- Backs the lower part of a shear's moving blade plate against the shelf behind it. Five stand along the beam, at 0, ±490 and ±980 mm, all alike.
- Datum: the corner between the plate's upright rear face and the shelf's underside. A weld seam runs along this corner.
- The blade plate is 80 mm thick. Its lower edge slopes: 282 mm below the datum at the middle, but only 230 mm at the right-hand brace.
- The shelf is 440 mm deep. A rib 20 mm thick and 420 mm deep stands on it above each brace.
- Blade bolts end on the plate's rear face with 30 mm washers. The nearest axis is 41 mm to the side of a brace's mid-plane.
- Load: up to 206 kN rearward on 305 mm of the blade's edge, 287 mm below the datum at mid-length.
- Neighbours are mild steel. 300 a year.

The plate below the shelf is a short cantilever, and its bending opens the blade gap. If the thrust spreads at 45°, over 305 + 2 × 287 = 880 mm of plate, the edge would go back by 206,000 × 287³ / (3 × 210,000 × 880 × 80³ / 12) = 0.2 mm. The braces are there to reduce that.

Each is a triangle of 20 mm S235, cut by laser and welded to plate and shelf. It runs 420 mm back, as far as the rib above, and has the rib's thickness, so the force passes straight into the rib.

It reaches 225 mm down. At the right-hand end that stops 5 mm above the plate's sloping edge, so one shape fits all five places.

The inner corner is cut off by 25 mm to clear the long seam. At the nearest bolt, 41 − 10 − 15 = 16 mm stay free beside the washer.

The part in FreeCAD (millimetres):

```python
"""Beam brace. Stands under a rib, between two blade bolts."""

import FreeCAD as App
import Part
from FreeCAD import Vector

BEAM_T = 80
LEDGE_Z = 1200
RIB_T = 20
RIB_Y = 500
BRACE_Z = 975  # braces under the shelf back the blade down to here

foot, drop = RIB_Y - BEAM_T, BRACE_Z - LEDGE_Z
points = [(25, 0), (foot, 0), (foot, -20), (25, drop), (0, drop), (0, -25)]
outline = Part.makePolygon([Vector(-RIB_T / 2, y, z) for y, z in points + points[:1]])
brace = Part.Face(outline).extrude(Vector(RIB_T, 0, 0))

result = brace
Part.show(result)
```
